Once a coil lies in its stator slot, something has to close the slot towards the rotor, hold the wires back and complete the insulation.

- Radii are from the motor's axis. The slot's mouth is 2.6 mm wide, from 44 to 45.4 mm; the rotor turns at 43.3 mm.
- A liner 0.25 mm thick covers the slot's sides from 45.5 mm outwards. Between its inner faces the slot is 6.6 mm wide at 48.4 mm radius, and widens outwards at 15°.
- The liner is 106 mm long and stands 3 mm out of the stack at each end.
- The piece is pushed in endways after winding, past end turns that begin at 50.3 mm radius.
- 700 V bus, up to 155 °C, later soaked in resin.
- 72,000 a year.

A flat strip would close the mouth but leave a path to earth at each of its edges. A U-shaped cap avoids that: its legs lie inside the liner and lap it by about 2 mm on each side.

The back is round, with a radius of 3.3 mm. It settles on the two edges of the 2.6 mm mouth and can't be pushed through. Its crown reaches 45.1 mm radius, 1.8 mm from the rotor. The legs end at 50 mm, so the wedge slides in under the end turns.

The wall is 0.5 mm, stiff enough to be pushed 106 mm along the slot; that length matches the liner. The material is a PET film laminate with aramid paper faces for 155 °C. As the section never changes, the wedges are simply cut to length from heat-formed U stock.

The part in OpenSCAD (millimetres):

```openscad
// Slot wedge. Its round back bears on the tooth tips and shuts the slot's mouth.

$fn = 96;
eps = 0.01;

STACK = 100;
SLOTS = 24;
TOOTH_W = 5.4;
SLOT_FLOOR_R = 57.3;
LINER_T = 0.25;
LINER_CUFF = 3;
STAGGER = 0.1;  // of the sheets in the stack: left round each liner, and filled by the resin
// a U-shaped cap, whose legs lap the liner from inside; radii from the axis
WEDGE_T = 0.5;
WEDGE_CENTRE = 48.4;
WEDGE_END = 50;
SLOT_ANGLE = 360 / SLOTS;
SLOT_ROUND_R = (SLOT_FLOOR_R + TOOTH_W / 2) / (1 + sin(SLOT_ANGLE / 2));  // centre of the slot's round floor

function lean(depth, degrees) = depth * tan(degrees);

// Half the width of a slot on the x axis at x, inset from the teeth.
function slot_flank(inset, x) =
    lean(x, SLOT_ANGLE / 2) - (TOOTH_W / 2 + inset) / cos(SLOT_ANGLE / 2);

WEDGE_R = slot_flank(STAGGER + LINER_T, WEDGE_CENTRE) * cos(SLOT_ANGLE / 2);

// The slot inside the liner, round at both ends, less so much of the wedge's thickness.
module wedge_face(depth) {
    near = WEDGE_R - depth;
    far = SLOT_FLOOR_R - SLOT_ROUND_R - STAGGER - LINER_T - depth;
    hull() {
        translate([WEDGE_CENTRE, 0]) circle(r = near);
        translate([SLOT_ROUND_R, 0]) circle(r = far);
    }
}

module wedge() {
    translate([0, 0, -LINER_CUFF])
        linear_extrude(height = STACK + 2 * LINER_CUFF)
            difference() {
                wedge_face(0);
                wedge_face(WEDGE_T);
                // open end of the U
                translate([WEDGE_END, -SLOT_FLOOR_R / 2])
                    square([SLOT_FLOOR_R - WEDGE_END + eps, SLOT_FLOOR_R]);
            }
}

wedge();
```
